- Drives the output gear of a micro servo, and is itself driven by a 31-tooth steel wheel on the same axis that must turn with it.
- Datum: underside of that wheel, which is 1.3 mm thick and 9.54 mm over its tips.
- Turns on a fixed, hardened pin of 1.18 mm.
- Output gear: 31 teeth, module 0.3, 20 degrees, profile shift -0.5, from z 1.5 to 3.8, axis 5.98 mm away.
- Another gear on the pin ends at z -0.1; the case's ceiling is at z 4.25.
- Tooth load 95 N in a jam, 24 N for long spells. The wheel brings in about 0.14 N m in a jam.
- Grease, no water. 30,000 a year.

The centre distance leaves nine teeth for this pinion. A shift of 0.5 module clears the undercut, since (17 - 9) / 17 = 0.47.

At 24 N the flanks bear about 1050 MPa, so it is 42CrMo4 hardened to 48 HRC. A jam doubles that stress and wears the teeth.

The wheel is far larger than the pinion and lies right against its teeth, where no hob could run out. So the pinion is a separate piece. Its lower end has the same teeth turned down to 2.78 mm, and these pass through the wheel and take its torque.

The bore is 1.22 mm. That 0.04 mm of play allows for movement in the quench, as the hole is too small to grind afterwards. About 0.5 mm of steel remains under the roots. The teeth run from z 1.3 to 4.15, past both faces of the output gear, and leave 0.1 mm to the ceiling.

CAD program (CadQuery, mm):

```python
"""Top pinion."""

from math import acos, cos, degrees, pi, radians, sin, tan
import cadquery as cq

DECK = 15
CEILING = 21.3
MESH_4 = (9, 31, 0.5)
MODULE, PRESSURE_ANGLE, BACKLASH = 0.3, 20, 0.02
PINION_ADDENDUM = 0.8  # modules: the shifted pinions are topped to keep a land on their tips
BOTTOM_FACE = 0.5
CENTRE_FACE = 1
TOP_FACE = 1.3
WHEEL_GAP = 0.2
CASE_GAP = 0.15
END_PLAY = 0.1
BOTTOM_Z = DECK + CASE_GAP
CENTRE_Z = BOTTOM_Z + BOTTOM_FACE + WHEEL_GAP
TOP_Z = CENTRE_Z + CENTRE_FACE + WHEEL_GAP
HUB_STEP = 0.7
HUB_PROUD = 0.05
GEAR_CHAMFER = 0.1
PIN_BORE = 1.2
QUENCH_ROOM = 0.02  # a hardened pinion's bore is cut so much larger, since it moves in the quench and is too small to grind


def polar(r, angle):
    return r * cos(radians(angle)), r * sin(radians(angle))


def pinion_of(mesh):
    """Teeth, shift, addendum."""
    return mesh[0], mesh[2], PINION_ADDENDUM


def tip_diameter(teeth, shift, addendum):
    return MODULE * (teeth + 2 * (shift + addendum))


def gear_outline(z, teeth, shift, addendum):
    """Involute teeth with rounded roots, the first one on +x."""
    alpha = radians(PRESSURE_ANGLE)
    pitch_r = MODULE * teeth / 2
    base_r, tip_r = pitch_r * cos(alpha), tip_diameter(teeth, shift, addendum) / 2
    root_r = pitch_r + (shift - 1.25) * MODULE
    thickness = MODULE * (pi / 2 + 2 * shift * tan(alpha)) - BACKLASH

    def half_angle(r):
        roll = acos(min(base_r / r, 1))
        return degrees(thickness / (2 * pitch_r) + tan(alpha) - alpha - tan(roll) + roll)

    flank = [(r, half_angle(r)) for r in (base_r, (base_r + tip_r) / 2, tip_r)]
    step = 360 / teeth
    outline = cq.Workplane("XY", origin=(0, 0, z)).moveTo(*polar(base_r, -flank[0][1]))
    for k in range(teeth):
        rising = [polar(r, k * step - a) for r, a in flank]
        falling = [polar(r, k * step + a) for r, a in reversed(flank)]
        outline = (
            outline.threePointArc(*rising[1:])
            .threePointArc(polar(tip_r, k * step), falling[0])
            .threePointArc(*falling[1:])
            .threePointArc(polar(root_r, (k + 0.5) * step), polar(base_r, (k + 1) * step - flank[0][1]))
        )
    return outline.close()


def hub_diameter(mesh):
    return tip_diameter(*pinion_of(mesh)) - HUB_STEP


def make_pinion(mesh, wheel_face, length, bore):
    """The hub goes through the wheel, whose underside lies at z = 0; the teeth stand on top of it."""
    # the turned hub, chamfered at its rim and at the mouth of its bore
    blank = (
        cq.Workplane("XY", origin=(0, 0, -HUB_PROUD))
        .circle(hub_diameter(mesh) / 2)
        .circle(bore / 2)
        .extrude(wheel_face + HUB_PROUD)
        .faces("<Z")
        .edges()
        .chamfer(GEAR_CHAMFER)
    )
    hub = gear_outline(-HUB_PROUD, *pinion_of(mesh)).extrude(wheel_face + HUB_PROUD).intersect(blank)
    teeth = (
        gear_outline(wheel_face, *pinion_of(mesh))
        .moveTo(0, 0)
        .circle(bore / 2)
        .extrude(length - wheel_face)
    )
    return hub.union(teeth)


TOP_PINION = (MESH_4, TOP_FACE, CEILING - END_PLAY - TOP_Z, PIN_BORE + QUENCH_ROOM)

result = make_pinion(*TOP_PINION)
```
